Halfway along a hollow robot arm, the cable loom needs one fixed point between two twisting lengths. The only way in is a hand hole, which must be closed afterwards. Datum: centre of the hole on its outer seat; x along the arm, z into it.

- Seat: recess 71 × 57 mm with 11 mm corners, its floor at z = 0. Four M3 threads at x = ±28, y = ±21.
- Hole: 46 × 36 mm through a 7 mm wall.
- Loom: 24 mm wide and 10 mm high, along x, with its underside at z = 15.4. It is held by a 3.5 mm cable tie whose head adds about 5 mm on one side.
- The loom can be drawn out through the hole as a loop, and must be tied outside, where hands have room.
- The outside is in view and matches a white arm.
- 200 a year.

Closing the hole and holding the loom can be one part. The loom is tied to it in the open, then both go in together and four screws finish the job.

The lid is 70 × 56 mm and 3 mm thick, with 0.5 mm of room all round in its recess. A post 24 mm wide and 4 mm thick stands on it and reaches 15.4 mm into the arm. From its top a tongue 2 mm thick runs 8 mm along the loom and supports it across its full width. A bead under the tip keeps the tie from sliding off.

Post and tongue together are 12 mm long and 24 mm wide. With the tie's head beside the loom they still pass the 46 × 36 mm hole. The post's top edge is rounded by 1.5 mm where the cores lie on it. The tongue's tip is only 1.2 mm from the tie, and the twisting loom would chafe on a square edge there: it is rounded by 0.9 mm, like the tongue's sides. The rounding ends 0.3 mm short of the tie, which keeps flat tongue under its whole width.

Sintered PA12 gives the overhanging tongue without a mould, and takes white paint.

CAD program (build123d, mm):

```python
"""Harness stay. Closes the hand hole in the arm's wall, and carries the tie between the loom's two twisting lengths, which passes through that hole with it.
The datum, on the hole's outer seat, lies at z = 92 here; the axes point the same way."""

from types import SimpleNamespace as Sizes
from build123d import *

CLEAR = {2: 2.4, 2.5: 2.9, 3: 3.4, 4: 4.5, 5: 5.5, 6: 6.6}
TONGUE_FACE, TONGUE = -4.6, 2  # height of a tongue's face from the lane in which the loom runs, and the tongue's thickness
TIE = Sizes(wide=3.5, thick=1, head=4, bead=1.2)  # cable tie, and the bead that keeps it on a tongue
BUNDLE = 24
STAY = Sizes(at=230, seat=92, wall_top=99, plate=(70, 56, 3), window=(46, 36), corner=11, screws=(28, 21), lane=112, post=(-10, -6), end=2)  # in the upper arm
UP = (Align.CENTER, Align.CENTER, Align.MIN)


def corners_of(x, y):
    return [(x, y), (-x, y), (-x, -y), (x, -y)]


def block(x0, x1, y0, y1, z0, z1, mode=Mode.ADD):
    with Locations((x0, y0, z0)):
        Box(x1 - x0, y1 - y0, z1 - z0, align=(Align.MIN,) * 3, mode=mode)


def holes(points, d, z0, z1):
    """Plain holes of a bought part, or of a printed one."""
    with Locations(*[(x, y, z0) for x, y in points]):
        Cylinder(d / 2, z1 - z0, align=UP, mode=Mode.SUBTRACT)


def tongue(end, wide, long):
    """A blade to which a bundle is tied, round at its sides and tip, and the bead under that tip. In the plane at the tip, z points along the bundle and y from the blade's face toward it."""
    with BuildPart(mode=Mode.PRIVATE) as blade:
        with BuildSketch(end), Locations((0, -TONGUE / 2)):
            Rectangle(wide, TONGUE)
        extrude(amount=-long)
        fillet(blade.edges().sort_by(Axis.X)[4:], 0.9)  # all but the four at its root: the loom twists over the tip
    with BuildSketch(end, mode=Mode.PRIVATE) as bead, Locations((0, -TONGUE)):
        Rectangle(wide - 4, 2 * TIE.thick)
    add(blade.part)
    extrude(bead.sketch, amount=TIE.bead, dir=-end.z_dir)


STAY_TONGUE = Plane((STAY.end, 0, STAY.lane + TONGUE_FACE), (0, 1, 0), (1, 0, 0))

s, under = STAY, STAY.seat - STAY.plate[2]
with BuildPart() as part:
    with BuildSketch(Plane.XY.offset(under)):
        RectangleRounded(*s.plate[:2], s.corner - 0.5)
    extrude(amount=s.plate[2])
    block(*s.post, -BUNDLE / 2, BUNDLE / 2, s.seat, STAY_TONGUE.origin.Z)
    fillet(part.edges().group_by(Axis.Z)[-1].sort_by(Axis.X)[0], 1.5)
    tongue(STAY_TONGUE, BUNDLE, s.end - s.post[1])
    holes(corners_of(*s.screws), CLEAR[3], under, s.seat)

result = part.part
```
